Inside a show figure's soft left hand we need a stiff core that ties five bendable finger wires to the wrist. The datum is the wrist centre, with z up the forearm.

- Wrist: a tube of 22 mm outside and 19 mm inside diameter ends at z = 12. It has a 3.1 mm cross hole at z = 22, on the thumb side, for a 2.9 × 13 mm screw.
- Wires: 2 mm in diameter. Four leave near z = −68, at about 17 mm pitch, and lean slightly toward the palm. The thumb's wire leaves at the front edge, near z = −27.
- The hand's soft outside is 74 mm wide and 21 mm thick at z = −80, and 31 mm thick at z = −30.

The wrist drive can apply 2.5 N m. The hand holds 0.1 kg, and staff bend the fingers by hand. Build 60 a year.

Five slanted wire holes, a flat plate and a round spigot in one piece suit sintered PA12. Milling would need a set-up for almost every hole.

The plate is 10 mm thick, so at least 5 mm of soft skin covers each face at the knuckles. It widens from 18 mm at the wrist to 56 mm at the fingers. Holes of 2.1 mm take roughly 10 to 14 mm of each wire, which is glued in.

The thumb's hole has a round boss of 6 mm about it, which leaves 1.9 mm of wall all round. Its axis runs only about 1 mm inside the plate's front edge, less than its own radius for most of the way, so in the plate alone it would be an open groove for some 10 of its 12 mm, and bending the thumb could prise the wire out. The boss covers the hole's full 12 mm and starts 2 mm before its blind end, where the plate alone would leave under 0.1 mm of wall.

A 22 mm collar ends at z = 12 and meets the tube flush. Above it, an 18.7 mm spigot enters the tube with 0.3 mm of play and runs to z = 32, 10 mm past the cross screw. The 2.3 mm pilot passes the spigot's centre by 4 mm, so the screw reaches 11 mm into the nylon and, without its point, bears over about 9 mm. At 2.5 N m it carries 2.5 / 0.01025 = 244 N, a mean pressure of 244 / (2.9 × 9) = 9.3 MPa on the nylon. The force acts in the tube's wall, 5.4 mm from the middle of the bite, so the screw also tips, and the pressure at the hole's mouth reaches 9.3 × (1 + 6 × 5.4 / 9) = 43 MPa. Sintered PA12 has a strength of about 48 MPa, so the joint stands the drive's full torque, but with little to spare.

CAD program (CadQuery, mm):

```python
"""Left palm."""

import math
import cadquery as cq

PILOT = 2.3
HAND = 156
OUTPUT_D = 19
WRIST_TUBE_D = 22
PALM_PIN = 22
PALM_COLLAR = 12
CURL, THUMB_IN = 22, 13
FINGERS = ((-25, -70, -31, -148), (-8, -70, -9, -HAND), (9, -70, 12, -150), (25, -66, 33, -134), (-17, -20, -58, -92))
WIRE_D, WIRE_L, WIRE_IN = 2, 72, 12


def both_sides(half):
    """A symmetric outline from its half."""
    return [*half, *((-x, y) for x, y in reversed(half))]


def cylinder(d, low, high, plane="XY"):
    """Cylinder along the normal of a plane, between two distances from it."""
    return cq.Workplane(plane).workplane(offset=low).circle(d / 2).extrude(high - low)


def curl(y, z):
    """x of the relaxed hand's middle surface."""
    return -CURL * (max(-z - 66, 0) / (HAND - 66)) ** 2 - THUMB_IN * (max(-y - 34, 0) / 26) ** 2


def finger_point(finger, d):
    """The point at a distance along a finger's line."""
    y0, z0, y1, z1 = finger
    length = math.hypot(y1 - y0, z1 - z0)
    y = y0 + (y1 - y0) * d / length
    z = z0 + (z1 - z0) * d / length
    return cq.Vector(curl(y, z), y, z)


def wire_places():
    places = []
    for finger in FINGERS:
        start = finger_point(finger, 0)
        way = (finger_point(finger, WIRE_L - 20) - start).normalized()
        root = start - way * (WIRE_IN if finger is not FINGERS[-1] else 4)
        places.append(cq.Plane(origin=root, normal=way))
    return places


def palm_blank():
    return (
        cq.Workplane("YZ")
        .workplane(offset=-5)
        .polyline(both_sides([(28, -68), (28, -50), (20, -24), (9, -2)]))
        .close()
        .extrude(10)
        .edges("|X")
        .fillet(3)
        .union(cylinder(6, -2, 12, wire_places()[-1]))  # the thumb's hole would break out of the plate's edge
        .union(cylinder(WRIST_TUBE_D, -8, PALM_COLLAR))
        .union(cylinder(OUTPUT_D - 0.3, PALM_COLLAR, PALM_PIN + 10))
        .faces(">Z")
        .edges()
        .chamfer(1)
    )


def make_left_palm():
    palm = palm_blank()
    for place in wire_places():
        palm = palm.cut(cylinder(WIRE_D + 0.1, 0, WIRE_L, place))
    pin_place = cq.Plane.named("XZ", origin=(0, 0, PALM_PIN))
    return palm.cut(cylinder(PILOT, -4, WRIST_TUBE_D, pin_place))


result = make_left_palm()
```
